One sits at each side of a humanoid's chest and holds the shoulder's pitch servo. Distances are from the robot's middle plane and from the shoulder axis, which runs sideways.

- Servo flange: faces outward, 83.5 mm from the middle. M2.5 threads 17.3 above and below the axis, at 4 ahead, 18 behind and 40 behind; two more 11 above and below, 49.3 behind.
- A panel 28 wide stands 3 mm off that flange, from 14.5 to 46.1 behind. The 28 mm horn turns on the axis, from 2 mm off the flange.
- An outer channel, 92 mm high inside, slides over this part.
- M3 screws come from above and below, 68 mm from the middle, at 24 ahead and 30 behind.
- A computer fills the middle out to 56 mm.
- Servo torque: 8.4 N m.
- 4 a year, left and right together.

Screws arrive from above and below and the servo from inside, so the part is a channel: a web for the servo and two flanges for the screws. It is 3 mm 5052, laser-cut and bent twice, 91.4 mm high outside. Each of the two bent heights can be 0.3 mm off, so a part that filled the outer channel's 92 mm might jam in it by up to 0.6 mm. With 0.6 mm of play the outer channel slides on even then; the M3 screws draw the flanges out against it.

The web lies on the servo's flange. A window 28.6 wide lets the raised panel through, flush with the web's outer face, and leaves the horn free. Eight screws round the window carry the torque.

Nuts inside the closed chest would be out of reach, so the M3 holes are tapped in the flanges, with six turns of thread in 3 mm. The flanges end 60 mm from the robot's middle. That leaves 8 mm of sheet beyond each hole's centre and 4 mm to the computer.

Top and bottom are alike, so the same piece, turned over, fits the other shoulder.

The part in CadQuery (millimetres):

```python
"""Inner chest side."""

import cadquery as cq

T = 3  # frame sheet; all sheet is bent at a radius of its thickness
M3 = 3
CLEAR25 = 2.7
BIG = {"tail": 52.1}  # MX-106R
RAISED_W = 28
RAISED_SHORT = 6
SIDE_X, SIDE_Y = 17.3, (4, -18, -40)  # M2.5 flange holes
TAIL_X, TAIL_IN = 11, 2.8
WINDOW_GAP = 0.3
CHEST_BACK = 55
SIDE_H = 98
SIDE_PLAY = 0.6  # the outer channel slides over this one, and each bent height can be 0.3 off
SIDE_FRONT = -45
SIDE_TIP = 60
INNER_X = 86.5
SIDE_BOLTS = ((68, -30), (68, 24))
SHOULDER_Y = -6


def both_sides(points):
    return [(side * x, y) for x, y in points for side in (-1, 1)]


def side_holes(rows=SIDE_Y):
    return both_sides([(SIDE_X, y) for y in rows])


def tail_holes(size):
    return both_sides([(TAIL_X, TAIL_IN - size["tail"])])


def bent_block(height, web, radius):
    """A block from the cheeks' tips to the web, rounded along the two bends."""
    return (
        cq.Workplane("XY", origin=(SHOULDER_Y - CHEST_BACK, SIDE_TIP, 0))
        .box(CHEST_BACK - SIDE_FRONT, web - SIDE_TIP, height, centered=(False, False, True))
        .edges("|X and >Y")
        .fillet(radius)
    )


def chest_side(height, web, bolt):
    """A channel about the shoulder's axis, which is y; x points to the robot's front."""
    return (
        bent_block(height, web, 2 * T)
        .cut(bent_block(height - 2 * T, web - T, T))
        .copyWorkplane(cq.Workplane("XY", origin=(0, 0, height / 2)))
        .pushPoints([(SHOULDER_Y - y, x) for x, y in SIDE_BOLTS])
        .hole(bolt)
    )


side = chest_side(SIDE_H - 2 * T - SIDE_PLAY, INNER_X, M3)
servo = cq.Workplane(cq.Plane(origin=(0, INNER_X, 0), xDir=(0, 0, 1), normal=(0, 1, 0)))

# Room for a servo's raised panel and horn.
window_r = RAISED_W / 2 + WINDOW_GAP
reach = RAISED_SHORT - WINDOW_GAP - BIG["tail"]
side = (
    side.copyWorkplane(servo)
    .moveTo(-window_r, reach)
    .lineTo(window_r, reach)
    .lineTo(window_r, 0)
    .threePointArc((0, window_r), (-window_r, 0))
    .close()
    .cutBlind(-T)
)

side = (
    side.copyWorkplane(servo)
    .pushPoints(side_holes() + tail_holes(BIG))
    .hole(CLEAR25, 2 * T)
)

result = side
```
